Please design the stiffener buried in the rubber deck of an oval suction cup. It gathers the pull and leads it to a port at its centre, which is the datum, with x lengthwise.

The pull is 345 N at 60 kPa, spread evenly over a round-ended oval 119 x 54 mm. It rises in proportion at 95 kPa, and nothing may stay bent. The deck is 100.6 x 35.6 mm, also round-ended, and needs at least 2 mm of rubber round your edge. The rubber above and below should be tied together through the part.

The port's aluminium spigot is 15.8 mm across and yields at 110 MPa. After insertion it is spread outward over its lower 2 mm and headed to 18.5 mm underneath. A 20 mm collar bears on top. The joint must resist 14 N·m of twist.

Four mould pins with 4 mm tips and 5 mm shoulders locate the part at (±32.5, ±7.5). Limit: 45 g. We need 4,000 a year.

Bending beside the port decides the thickness. Half the pull, 172 N, acts 27 mm out against a reaction at 5.5 mm, giving 3.7 N·m on 13 mm of remaining width. In 3 mm sheet that is 190 MPa, or 300 MPa at 95 kPa, which S355 carries. 2.5 mm would yield at 95 kPa, and 4 mm would weigh 54 g against this plate's 40.5 g.

The outline is 95 x 30 mm with round ends, leaving 2.8 mm of rubber outside it. Two 18 mm windows and two 10 mm end holes let the rubber join through.

The four pin holes are 4.3 mm, measured after plating, which leaves 0.15 mm round the mould's 4 mm tips. Holes of 4 mm would leave no clearance, and zinc would tighten them further. The 5 mm shoulders still bear on 0.35 mm of steel all round.

The 16 mm centre hole has 16 round notches, 0.6 mm deep. Spigot metal forced into them resists 16 × 0.6 × 2 × 110 × 8.3 = 17.5 N·m. The notches reach 17.2 mm across, so the collar and the head both cover them.

Laser cutting suits this flat outline without a press tool. Tumbling takes off burrs that would tear the rubber, and zinc protects the steel.

CAD program (CadQuery, mm):

```python
"""Plate. Steel plate that stiffens the deck and leads the load to the port."""

import cadquery as cq

CUP_LENGTH = 125
CUP_WIDTH = 60
STRAIGHT = CUP_LENGTH - CUP_WIDTH
PIN_ROWS = 15
PIN_HOLE_D = 4.3  # after plating; clears the pin's 4 mm tip, and its 5 mm shoulder still covers the hole
PLATE_T = 3  # bears the rated pull at under 0.6 of yield
PLATE_WIDTH = 30
SEAT_D = 16  # the hole for the port's spigot
NOTCHES = 16  # round that hole; the spigot is spread into them, which keys it without play
NOTCH_D = 2
NOTCH_DEPTH = 0.6
WINDOW_D = 18  # rubber flows through and ties the deck's two layers together
WINDOW_X = 20.5
ANCHOR_D = 10  # the same at the plate's ends
ANCHOR_X = 39.5
NOTCH_R = SEAT_D / 2 + NOTCH_DEPTH - NOTCH_D / 2
NOTCH_ANGLE = 360 / NOTCHES
PINS = [(sx * STRAIGHT / 2, sy * PIN_ROWS / 2) for sx in (-1, 1) for sy in (-1, 1)]
WINDOWS = [(sx * WINDOW_X, 0) for sx in (-1, 1)]
ANCHORS = [(sx * ANCHOR_X, 0) for sx in (-1, 1)]

plate = (
    cq.Workplane("XY")
    .slot2D(STRAIGHT + PLATE_WIDTH, PLATE_WIDTH)
    .extrude(PLATE_T)
    .faces(">Z")
    .workplane(origin=(0, 0, PLATE_T))
    .hole(SEAT_D)
    .polarArray(NOTCH_R, NOTCH_ANGLE / 2, 360, NOTCHES)
    .hole(NOTCH_D)
    .pushPoints(PINS)
    .hole(PIN_HOLE_D)
    .pushPoints(WINDOWS)
    .hole(WINDOW_D)
    .pushPoints(ANCHORS)
    .hole(ANCHOR_D)
)

result = plate
```
